- Closes the cell bay on top of a toy's remote. Only a tool may open it (IEC 62115).
- Datum: middle of the remote, z from its underside, y forward.
- It sits on a deck at z 11, on the rear half of a rounded outline 35 mm wide that ends at y −27.5.
- Ahead of it a wall stands from y 0 to 1.2. It has two notches, 3.4 mm wide and open up to z 12.1, at x ±5.2.
- Three cells lie across at y −13.8 and reach z 16.4; the contact guides reach z 15.6.
- A captive 1.7 mm screw comes up at (0, −22.6), tip at z 15.1; its last 1.4 mm is a point.
- In a fall the cells push up with 50 N.
- The remote may be 22 mm high at most.
- 200,000 a year.

One screw is enough if the other end hooks in. Two tongues, 3 mm wide and 1 mm thick, reach into the wall's notches; with the screw out, the cover slides back and lifts off.

Of the 50 N, the screw at the rear takes about 31 N and each tongue 9.5 N. A tongue bends over some 0.85 mm: 8 N·mm on 0.5 mm³ is 16 MPa, well under the 40 or so at which ABS yields. The screw reaches 4.1 mm into a 3.6 mm boss; less its point, 2.7 mm of full thread hold, where the shear is about 2.1 MPa.

The cover is a moulded ABS hood with a 1.2 mm wall, 1.1 mm at the sides. Its top at z 18 leaves 0.4 mm over the cells. Sides and rear are bevelled up to a U-shaped flat, which also gives the mould its draft. It parts on the rim and is gated at the rear.

The part in CadQuery (millimetres):

```python
"""Cell cover."""

import math
import cadquery as cq

FLOOR = 1.2
DRAFT = 1.0
PILOT_D = 1.35
BOSS_D = 3.6
CAPTIVE_GRIP = 4.1
REMOTE, REMOTE_SIDE, REMOTE_CORNER = (35, 55), 18.3, 7
DECK_Z = 11
COVER_Z = 18
COVER_ROWS = [(14.2, 0.2, 0.2, 0), (16.5, 0.6, 2.4, 3.5), (COVER_Z, 1.5, 5.6, 7)]
PAD_Y = (1.5, 22)
COVER_SCREW_Y = -22.6
COVER_TONGUE_X = 5.2


def lean(length, angle=DRAFT):
    return abs(length) * math.tan(math.radians(angle))


def post(x, y, root, end, d, draft=DRAFT):
    """A round boss or core from its root to its free end, where it is d across."""
    way = cq.Vector(0, 0, end - root)
    cone = cq.Solid.makeCone(d / 2 + lean(way.Length, draft), d / 2, way.Length, cq.Vector(x, y, root), way)
    return cq.Workplane(obj=cone)


def block(xs, ys, root, end, draft=DRAFT):
    """An upright rib or core from the height root to its free end, where it has the sizes xs and ys."""
    (x0, x1), (y0, y1) = sorted(xs), sorted(ys)
    g = lean(end - root, draft)
    return (
        cq.Workplane("XY", origin=((x0 + x1) / 2, (y0 + y1) / 2, root))
        .rect(x1 - x0 + 2 * g, y1 - y0 + 2 * g)
        .workplane(offset=end - root)
        .rect(x1 - x0, y1 - y0)
        .loft(ruled=True)
    )


def remote_outline(z, inset, shorter=0, rounder=0):
    half, sag = REMOTE[0] / 2, REMOTE[1] / 2 - REMOTE_SIDE
    r = (half**2 + sag**2) / (2 * sag)
    x, end = half - inset, REMOTE[1] / 2 - inset - shorter
    y = end - (r - inset) + math.sqrt((r - inset) ** 2 - x**2)
    outline = (
        cq.Workplane("XY", origin=(0, 0, z))
        .moveTo(x, -y)
        .lineTo(x, y)
        .threePointArc((0, end), (-x, y))
        .lineTo(-x, -y)
        .threePointArc((0, -end), (x, -y))
        .close()
        .val()
    )
    return outline.fillet2D(REMOTE_CORNER + rounder - inset, outline.Vertices())


def cover_body(inset=0):
    rows = [
        remote_outline(z - inset * share, side + inset * (1 - share / 4), end - side, corner)
        for (z, side, end, corner), share in zip(COVER_ROWS, (0.4, 0.7, 1))
    ]
    skirt = cq.Solid.makeLoft([remote_outline(DECK_Z, inset * 0.9 + 0.1), rows[0]], True)
    crown = cq.Solid.makeLoft(rows)
    return (
        cq.Workplane(obj=skirt)
        .union(cq.Workplane(obj=crown))
        .intersect(block((-20, 20), (-30, -0.25 - inset), DECK_Z, COVER_Z))
    )


def make_cell_cover():
    """Slides off to the rear once its screw is out."""
    boss = post(0, COVER_SCREW_Y, COVER_Z, DECK_Z, BOSS_D).intersect(cover_body(FLOOR / 2))
    pilot = post(0, COVER_SCREW_Y, DECK_Z - 1, DECK_Z + CAPTIVE_GRIP + 0.6, PILOT_D - 0.1, 0.6)
    y0, y1 = -0.6, PAD_Y[0] - 0.3
    tongues = (
        cq.Workplane("XY", origin=(0, 0, DECK_Z))
        .pushPoints([(side * COVER_TONGUE_X, (y0 + y1) / 2) for side in (1, -1)])
        .rect(3, y1 - y0)
        .extrude(1)
    )
    return cover_body().cut(cover_body(FLOOR)).union(boss).cut(pilot).union(tongues)


result = make_cell_cover()
```
